A low mesh fence marks the ends of a machine cell. These posts carry its panels.

- Foot: a steel plate 8 mm thick, anchored to the floor, on which the post stands.
- Panels: from 70 to 1,145 mm above the floor, on one or both sides of a post.
- Clips: plastic collars that slide down over the post from its top, with a square opening of 70.8 mm and corners rounded at 5. They sit at 110 and 1,109 mm above the floor.
- Each clip is held by M6 screws, which come in horizontally from the panels, on two opposite sides. They must be removable many times, from outside.
- Load: a person leaning on the top with 300 N.
- If its top is open, it will get a plug.
- Height up to 1,400 mm; indoors; 320 a year.

The collars call for a 70 mm square, and hollow section comes in that size. It is sawn to 1,280 mm and welded to the foot. The top stands 143 mm above the panels.

A wall of 3 mm is plenty for strength: 300 N at the top gives 384 N m at the foot, and about 23 MPa in the tube. But 3 mm holds only three turns of an M6 thread, too few for screws that are taken out often. So the post has plain 9 mm holes for blind rivet nuts, which are set from outside. Their flush heads let the collars slide past.

The holes lie 102 and 1,101 mm above the tube's lower end, since the foot adds 8 mm. They go through both opposite walls, so every post fits a panel on either side, and end posts need no version of their own. A jig guides the drill from both sides.

CAD program (OpenSCAD, mm):

```openscad
// Fence post; z = 0 is its lower end, which stands on the foot, 8 above the floor.

$fn = 96;
eps = 0.01;

RIVET_NUT = [9, 14];  // M6 with a flush head: hole and length

FENCE_POST = 70;
FENCE_POST_H = 1280;
FENCE_WALL = 3;
FENCE_FOOT_T = 8;
PANEL_LOW = 70;
PANEL_TOP = 1145;
CLIP_Z = [PANEL_LOW + 40, PANEL_TOP - 36];

module rounded_rectangle(w, h, r) {
    offset(r) square([w - 2 * r, h - 2 * r], center = true);
}

module box_tube(w, h, wall, r, length) {
    linear_extrude(length)
        difference() {
            rounded_rectangle(w, h, r);
            rounded_rectangle(w - 2 * wall, h - 2 * wall, r - wall);
        }
}

module fence_post() {
    difference() {
        box_tube(FENCE_POST, FENCE_POST, FENCE_WALL, 2 * FENCE_WALL, FENCE_POST_H);
        for (z = CLIP_Z)
            translate([0, 0, z - FENCE_FOOT_T])
                rotate([0, 90, 0])
                    cylinder(d = RIVET_NUT[0], h = FENCE_POST + 2 * eps, center = true);
    }
}

fence_post();
```
